The electrics of a small indoor rover need a light, smooth cover, ten a year. From the body's middle on the leg pivots' axis (x tailward), it meets the lower half at a height of 76 mm, inside a 1 mm metal band 19 mm high and about 530 × 431 mm outside (ends R600, flanks R1,200, corners R122), held by M4 screws 9.5 mm above the joint, in pairs 90 mm apart at the middle of each side, which pass through its wall into threaded 4 mm metal plates behind it. A computer reaches 131 mm up; a 70 mm post rises at x −178 and bears a head that turns within 52 mm from 177 mm up, and the camera swings above 210 mm; at the tail a stop button (203/0), a switch (156/−26) and a socket (156/26) stand on a panel at 129.6 mm, whose 5 mm foam ring must be squeezed to 3.5 mm.

Ten large covers a year suit vacuum forming: one simple tool, and sheet ABS that is light, tough and already white. The tool shapes the inside, so the faces that meet the threaded plates and the foam are set by it and not by the sheet's thickness. The wall averages 2.9 mm after forming.

Forming asks for draft and soft corners. The skirt leans 2°, and the dome rises to 192 mm, under the camera.

Two scoops with 12° walls and rounded edges are sunk into nose and tail. The front one clears the turning head. The rear one brings the controls within reach, and its underside at 133.1 mm squeezes the foam to 3.5 mm.

Routing then trims the rim 0.2 mm above the joint and opens a 72 mm hole for the post and one window round all three controls. Eight 5 mm holes take the band screws. The 1 mm gap round the post stays open, so the cover is not dust-tight there.

The part in build123d (millimetres):

```python
"""Upper shell."""

from functools import cache
from math import copysign, cos, degrees, exp, hypot, radians, sin, tan
from build123d import *

DOWN = (Align.CENTER, Align.CENTER, Align.MAX)


def bore(d, depth):
    """A plain hole, downward from each of the current places."""
    Cylinder(d / 2, depth, align=DOWN, mode=Mode.SUBTRACT)


NOSE_R, CORNER_R, FLANK_R = 600, 122, 1200    # the band's outline: three arcs to a quarter
NOSE_ARC, FLANK_ARC, ARC_FLAT = 10, 7.1, 2    # degrees, degrees, and the flat between two arcs
BAND_T = 1
BAND_GLUE = 0.1
SEAM_Z = 76
SEAM_GAP = 0.4
BAND_H = 19
BAND_POINT = 12
BAND_SCREW_RUN, BAND_SCREW_Z = 45, 9.5        # from the middle of each side, and from the seam
RINGS, RING_POINTS = 40, 64
WALL, SKIRT_DRAFT = 2.9, 2                    # the shells' mean wall after forming
BELLY = [(2, 3, 47, 0, 11), (13, 12, 39, 0.01, 9), (42, 33, 28, 0.03, 5), (74, 57, 13, 0.05, 2), (102, 77, -7, 0.05, 0), (122, 91, -27, 0.05, 0), (141, 101, -42, 0.05, 0),
         (163, 113, -50, 0.05, 0), (190, 130, -53, 0.05, 0)]
DOME = [(3, 3, 107, 0, 0), (14, 13, 121, -0.01, 0), (38, 33, 142, -0.02, 0), (71, 60, 164, -0.03, 0), (110, 92, 179, -0.04, 0), (160, 132, 189, -0.05, 0), (220, 176, 192, -0.06, 0)]
HEAD_X, SCOOP_X, SCOOP_R, SCOOP_Z, SCOOP_DRAFT, SCOOP_EDGE = -178, 170, 44, 136, 12, 7
TAIL_SCOOP_X, TAIL_SCOOP_R = 172, 58          # seat of the switch panel
CHIN_X, CHIN_W, CHIN_Z, CHIN_DRAFT, CHIN_R = -144, 150, 15, 5, 14


def band_arcs():
    """Radius and angle of each arc of the band, once round from the middle of the tail."""
    corner = (CORNER_R, 90 - NOSE_ARC - FLANK_ARC)
    side = [corner, (FLANK_R, 2 * FLANK_ARC), corner]
    return [(NOSE_R, NOSE_ARC), *side, (NOSE_R, 2 * NOSE_ARC), *side, (NOSE_R, NOSE_ARC)]


def band_walk(run, inset=0.0):
    """Where the band has come to after a run along its outside, from the tail's middle as origin, and the way that it faces."""
    x, y, way = 0.0, 0.0, 0.0
    for radius, angle in band_arcs():
        turn = min(run / radius, radians(angle))
        x, y = x + radius * (cos(way + turn) - cos(way)), y + radius * (sin(way + turn) - sin(way))
        way, run = way + turn, run - turn * radius
        flat = min(run, ARC_FLAT)
        x, y, run = x - flat * sin(way), y + flat * cos(way), run - flat
    return x - inset * cos(way), y - inset * sin(way), degrees(way)


BAND_RUN = sum(radius * radians(angle) for radius, angle in band_arcs()) + 8 * ARC_FLAT
HULL_X, HULL_Y = -band_walk(BAND_RUN / 4)[0], band_walk(BAND_RUN / 4)[1]
POINT_AT = NOSE_R * radians(NOSE_ARC) + ARC_FLAT + CORNER_R * radians(band_arcs()[1][1]) * 0.58
POINT_RUNS = [POINT_AT, BAND_RUN / 2 - POINT_AT, BAND_RUN / 2 + POINT_AT, BAND_RUN - POINT_AT]
SCREW_RUNS = [(k * BAND_RUN / 4 + side * BAND_SCREW_RUN) % BAND_RUN for k in range(4) for side in (-1, 1)]


def on_band(run, z, inset=0.0):
    """A place on the band, with its z axis pointing out of the hull and its y axis up."""
    x, y, way = band_walk(run, inset)
    return Pos(x + HULL_X, y, z) * Rot(0, 0, way + 90) * Rot(90, 0, 0)


def hull_ring(side, share):
    """A ring of points on the outside of the upper (1) or lower (-1) shell, at a share of the way from just beyond the seam (0) to the crown (1)."""
    lean = tan(radians(SKIRT_DRAFT))
    rows = [(h * lean, h * lean, SEAM_Z + side * h, 0, drop * (side < 0)) for h, drop in ((-14, 0), (2, 0), (11, 5), (BAND_H, BAND_POINT))] + (DOME if side > 0 else BELLY)
    steps = [hypot(b[0] - a[0], b[2] - a[2]) for a, b in zip(rows, rows[1:])]
    rates = [[(v - u) / step for u, v in zip(a, b)] for a, b, step in zip(rows, rows[1:], steps)]
    slopes = [rates[0], *([2 * p * q / (p + q) if p * q > 0 else 0 for p, q in zip(a, b)] for a, b in zip(rates, rates[1:])), rates[-1]]
    along, k = share * sum(steps), 0
    while k < len(steps) - 1 and along > steps[k]:
        along, k = along - steps[k], k + 1
    t, step = along / steps[k], steps[k]
    nose, flank, z, full, drop = [(1 + 2 * t) * (1 - t) ** 2 * a + t * (1 - t) ** 2 * step * p + t * t * (3 - 2 * t) * b + t * t * (t - 1) * step * q
                                  for a, b, p, q in zip(rows[k], rows[k + 1], slopes[k], slopes[k + 1])]
    ring = []
    for run in (BAND_RUN * n / RING_POINTS for n in range(RING_POINTS)):
        x, y, _ = band_walk(run, BAND_T + BAND_GLUE)
        corner = sum(exp(-((run - at + lap) / (45 if side < 0 else 110)) ** 2) for at in POINT_RUNS for lap in (-BAND_RUN, 0, BAND_RUN))
        ring.append(Vector((x + HULL_X) * (1 - nose / HULL_X) * (1 + full * corner), y * (1 - flank / HULL_Y) * (1 + full * corner), z - drop * corner))
    return ring


@cache
def hull_body(side, wall=0.0):
    """The smooth solid of one half of the hull; with a wall, the room inside it."""
    sections = []
    for i in range(RINGS + 1):
        before, ring, after = (hull_ring(side, i / RINGS + nudge) for nudge in (-0.001, 0, 0.001))
        normals = [(ring[(k + 1) % len(ring)] - ring[k - 1]).cross(after[k] - before[k]).normalized() * side for k in range(len(ring))]
        if i in (0, RINGS):    # both ends stay flat
            normals = [Vector(n.X, n.Y, 0) if i == 0 else Vector(0, 0, side) for n in normals]
        points = [point - normal * wall for point, normal in zip(ring, normals)]
        sections.append(Wire([Edge.make_spline(points, periodic=True, parameters=list(range(len(points) + 1)))]))
    return Solid.make_loft(sections)


def scoop(x, radius, wall):
    """A round-ended scoop with a flat floor, open toward the nose or the tail."""
    rise, grow = 90, wall * (1 - sin(radians(SCOOP_DRAFT))) / cos(radians(SCOOP_DRAFT))
    with BuildPart() as tool:
        for z, r in ((SCOOP_Z - wall, radius + grow), (SCOOP_Z - wall + rise, radius + grow + rise * tan(radians(SCOOP_DRAFT)))):
            with BuildSketch(Plane.XY.offset(z)):
                with Locations((x + copysign(60, x), 0)):
                    SlotCenterToCenter(120, 2 * r)
        loft(ruled=True)
        fillet(tool.faces().sort_by(Axis.Z)[0].edges(), 5 + wall)
    return tool.part


def chin(wall):
    """The recess under the nose."""
    with BuildPart() as tool:
        with BuildSketch(Plane.XY.offset(CHIN_Z + wall)):
            with Locations((CHIN_X - 80, 0)):
                RectangleRounded(160 + 1.7 * wall, CHIN_W + 1.7 * wall, CHIN_R + 0.85 * wall)
        extrude(amount=-60, taper=-CHIN_DRAFT)
        fillet(tool.faces().sort_by(Axis.Z)[-1].edges(), 4 + wall)
    return tool.part


@cache
def shell_form(side, wall=0.0):
    """The outside of a shell with its scoops; with a wall, the inside, which is the shape of the forming tool."""
    with BuildPart() as form:
        add(hull_body(side, wall))
        for hollow in [scoop(-SCOOP_X, SCOOP_R, wall), scoop(TAIL_SCOOP_X, TAIL_SCOOP_R, wall)] if side > 0 else [chin(wall)]:
            add(hollow, mode=Mode.SUBTRACT)
            fillet(form.edges(Select.NEW), SCOOP_EDGE - wall)
    return form.part


def half_shell(side):
    """A formed shell, trimmed at the seam, with the holes of the band screws."""
    with BuildPart() as shell:
        add(shell_form(side))
        split(bisect_by=Plane.XY.offset(SEAM_Z + side * SEAM_GAP / 2), keep=Keep.TOP if side > 0 else Keep.BOTTOM)
        add(shell_form(side, WALL), mode=Mode.SUBTRACT)
        with Locations(*band_screws(side)):
            bore(5, 8)
    return shell.part


def band_screws(side, inset=0.0):
    return [on_band(run, SEAM_Z + side * BAND_SCREW_Z, inset) for run in SCREW_RUNS]


def upper_openings():
    with BuildSketch() as openings:
        with Locations((HEAD_X, 0)):
            Circle(NECK_D / 2 + 1)
        add(panel_window())
    return openings.sketch


NECK_D = 70
PANEL_HOLES = {"stop": (203, 0, 22.3), "switch": (156, -26, 19.3), "charge": (156, 26, 12.2)}


def panel_window(grow=0.0):
    """The opening in the upper shell, which passes over the button, the switch and the socket."""
    stop, switch, charge = (Vector(*hole[:2]) for hole in PANEL_HOLES.values())
    with BuildSketch() as window:
        Polygon(stop + Vector(3, -5), stop + Vector(3, 5), charge, switch, align=None)
        offset(amount=14 + grow)
    return window.sketch


with BuildPart() as shell:
    add(half_shell(1))
    extrude(Pos(0, 0, SCOOP_Z - 8) * upper_openings(), 14, mode=Mode.SUBTRACT)

result = shell.part
```
